- Holds the navigation laser scanner of a driverless truck upside down over a platform.
- Datum: the scanner's axis and the platform's top face.
- The scanner weighs 2.4 kg. Its housing is 116 mm wide and has a flat rear face 102 behind the axis, with M5 threads at ±38, 132 and 172 up.
- Its beam turns level, 72 up. At least 225° of view must stay free, centred on the front.
- The platform has M5 threads 130 behind the axis, at ±35, and ends 194 behind it.
- Knocks of three times the weight from floor joints. The beam must not nod.
- Indoors. 150 a year.

Everything that holds the scanner must stay behind it, so the bracket is an upright back plate with a foot that points rearward to the platform's threads. It is one piece of 4 mm S235, laser-cut and folded.

Three times 24 N at about 100 mm gives 7 N m at the foot's bend. Over its width of 98 mm that is 28 MPa. Strength is easy; nodding matters more. Two wings, folded forward along the back's sides, make it a deep channel from 16 mm above the platform up to 186. They stand 130 apart outside and leave 3 mm beside the housing.

The wings reach to 24 mm behind the axis and would cut the view to about 220°. A V-shaped notch in each, 48 high at the edge and 22 deep to its rounded tip, lies level with the beam. It opens the view to about 250°, and the wing stays whole above and below.

All holes are 5.5 mm for M5, and the foot's screws are reached from above.

The model, in build123d:

```python
"""Lidar bracket, in the truck's coordinates: x points rearward and z up. The scanner's axis stands at x = 62, y = 0, and the platform's top face lies at z = 2206."""

import math
from build123d import *

SIDES = (-1, 1)
CLEAR = {3: 3.4, 4: 4.5, 5: 5.5, 6: 6.6, 8: 9, 10: 11, 12: 13.5, 16: 17.5}
PLATFORM_Z = 2198
PLATFORM_T = 8
PLATFORM_X0 = 86
HOOD_X, HOOD_Y, HOOD_T, HOOD_TOP, HOOD_NOTCH = 168, 65, 4, 2392, 2278
LIDAR_SCREWS = [(s * 38, z) for s in SIDES for z in (2338, 2378)]
HOOD_SCREWS = [(192, s * 35) for s in SIDES]


def outline(points):
    """A face through corners (x, y), or (x, y, radius) where they are rounded."""
    corners, edges = [], []
    for k, point in enumerate(points):
        p, before, after = (Vector(*points[i % len(points)][:2]) for i in (k, k - 1, k + 1))
        if len(point) < 3 or not point[2]:
            corners.append([p])
            continue
        u, v = (before - p).normalized(), (after - p).normalized()
        half = math.radians(u.get_angle(v)) / 2
        reach = point[2] / math.tan(half)
        corners.append([p + u * reach, p + (u + v).normalized() * (point[2] / math.sin(half) - point[2]), p + v * reach])
    for corner, following in zip(corners, corners[1:] + corners[:1]):
        if len(corner) == 3:
            edges.append(Edge.make_three_point_arc(*corner))
        if (corner[-1] - following[0]).length > 1e-6:
            edges.append(Edge.make_line(corner[-1], following[0]))
    face = Face(Wire(edges))
    return face if face.normal_at().Z > 0 else -face


def across(half):
    """The corners of an outline that is symmetric about its first axis."""
    return [*half, *[(p[0], -p[1], *p[2:]) for p in half[::-1]]]


def beside(path, distance):
    """The path moved to its left, with the sense in which it turns at each corner."""
    ways = [(Vector(*b[:2]) - Vector(*a[:2])).normalized() for a, b in zip(path, path[1:])]
    moved = []
    for p, u, v in zip(path, ways[:1] + ways, ways + ways[-1:]):
        q = Vector(*p[:2]) + Vector(-u.Y - v.Y, u.X + v.X) * (distance / (1 + u.dot(v)))
        moved.append((q.X, q.Y, round(u.cross(v).Z, 6)))
    return moved


def folded(path, thickness, radius):
    """The section of a bent sheet that lies left of the path; radius is the inner one."""
    near = [(x, y, (radius + thickness * (turn > 0)) * bool(turn)) for x, y, turn in beside(path, 0)]
    far = [(x, y, (radius + thickness * (turn < 0)) * bool(turn)) for x, y, turn in beside(path, thickness)]
    return outline(near + far[::-1])


def bores(points, d):
    """A sketch of round holes."""
    with BuildSketch() as holes:
        with Locations(*points):
            Circle(d / 2)
    return holes.sketch


floor = PLATFORM_Z + PLATFORM_T
low = floor + 4 * HOOD_T
with BuildPart() as bracket:
    extrude(Plane.XY.offset(low) * folded(across([(PLATFORM_X0, -HOOD_Y), (HOOD_X, -HOOD_Y)]), HOOD_T, HOOD_T), HOOD_TOP - low)
    extrude(Plane.XZ * outline([(PLATFORM_X0, HOOD_NOTCH - 24), (PLATFORM_X0 + 23, HOOD_NOTCH, 3), (PLATFORM_X0, HOOD_NOTCH + 24)]), HOOD_Y, both=True, mode=Mode.SUBTRACT)
    extrude(Plane.XZ * folded([(HOOD_X - HOOD_T, low), (HOOD_X - HOOD_T, floor), (HOOD_X + 38, floor)], HOOD_T, HOOD_T), HOOD_Y - 4 * HOOD_T, both=True)
    extrude(Plane.YZ.offset(HOOD_X) * bores(LIDAR_SCREWS, CLEAR[5]), -HOOD_T, mode=Mode.SUBTRACT)
    extrude(Plane.XY.offset(floor) * bores(HOOD_SCREWS, CLEAR[5]), HOOD_T, mode=Mode.SUBTRACT)

result = bracket.part
```
